A small motor's rear bearing sits in a pocket of the aluminium end bracket and must not move along the shaft, since an optical disc rides just behind it. Design the piece that clamps it from the front. Datum: the bearing's front face and axis. The bearing is a 6001, 28 mm outside; only its outer ring may be touched, from 24 mm diameter outward. It stands 0.2 mm proud of the bracket's boss, which is 32.4 mm across with three lobes for screws. Three M2.5 screws come through the bracket from behind, at radius 18 mm, at 30°, 150° and 270°; their heads are at the back, so the thread has to be on your side. The shaft can pull forward with 74 N. Potted winding lies 3.5 mm in front of the datum, and at 150° a wire passes outside radius 22.3 mm. It gets to about 100 °C, inside a sealed motor. We build 50,000 a year.

A flat ring with three threaded ears does the job, and a press makes it quickly from DC01 strip. The threads are tapped afterwards, and zinc keeps rust away from the bearing.

The bore is 24.5 mm, so the ring laps the bearing's outer ring by 1.75 mm and stays off the seal. The body is 32 mm across. Because the bearing stands 0.2 mm proud, the ring pinches it before it can touch the boss.

Thickness comes from the thread: 2.5 mm gives M2.5 about five and a half turns, ample for 74 / 3 = 25 N a screw plus the clamping force. It leaves 1 mm to the winding. The ears have a 3.6 mm radius, which puts 2.35 mm of steel round each hole and ends at radius 21.6 mm, clear of the wire. Fillets of 2.5 mm join the ears to the ring.

The model, in FreeCAD:

```python
"""Bearing retainer. z points to the back: z = 0 is the ring's front face, and z = 2.5 lies on the bearing's front face."""

import math
import FreeCAD as App
import Part
from FreeCAD import Vector

RETAINER_T, RETAINER_ID, RETAINER_OD, RETAINER_EAR = 2.5, 24.5, 32, 3.6
RETAINER_SCREW_R, RETAINER_ANGLE = 18, 30


def turned_by(point, degrees):
    """A point of the xy plane, turned about the axis."""
    c, s = math.cos(math.radians(degrees)), math.sin(math.radians(degrees))
    return Vector(point[0] * c - point[1] * s, point[0] * s + point[1] * c, 0)


def round_about(point, count, start=0):
    return [turned_by(point, start + 360 * k / count) for k in range(count)]


RETAINER_SCREWS = round_about((RETAINER_SCREW_R, 0), 3, RETAINER_ANGLE)


def retainer_outline():
    ring_r, fillet_r = RETAINER_OD / 2, RETAINER_T

    # One ear on +x: the fillet's centre, its ends on the ring and the ear, and its middle
    to_ring, to_ear = ring_r + fillet_r, RETAINER_EAR + fillet_r
    angle = math.degrees(math.acos(
        (to_ring**2 + RETAINER_SCREW_R**2 - to_ear**2) / (2 * to_ring * RETAINER_SCREW_R)))
    screw = Vector(RETAINER_SCREW_R, 0, 0)
    centre = turned_by((to_ring, 0), angle)
    on_ring = turned_by((ring_r, 0), angle)
    on_ear = screw + (centre - screw) * (RETAINER_EAR / to_ear)
    inward = (on_ring - centre) + (on_ear - centre)
    middle = centre + inward * (fillet_r / inward.Length)

    def mirrored(p):
        return Vector(p.x, -p.y, 0)

    arcs = [
        (mirrored(on_ring), mirrored(middle), mirrored(on_ear)),
        (mirrored(on_ear), Vector(RETAINER_SCREW_R + RETAINER_EAR, 0, 0), on_ear),
        (on_ear, middle, on_ring),
        (on_ring, turned_by((ring_r, 0), 60), turned_by(mirrored(on_ring), 120)),
    ]
    edges = []
    for k in range(3):
        for arc in arcs:
            points = [turned_by(p, RETAINER_ANGLE + 120 * k) for p in arc]
            edges.append(Part.Arc(*points).toShape())
    return Part.Face(Part.Wire(edges))


retainer = retainer_outline().extrude(Vector(0, 0, RETAINER_T))
retainer = retainer.cut(Part.makeCylinder(RETAINER_ID / 2, RETAINER_T + 2, Vector(0, 0, -1)))
for screw in RETAINER_SCREWS:
    retainer = retainer.cut(
        Part.makeCylinder(2.5 / 2, RETAINER_T + 2, screw - Vector(0, 0, 1)))  # M2.5

result = retainer
Part.show(result)
```
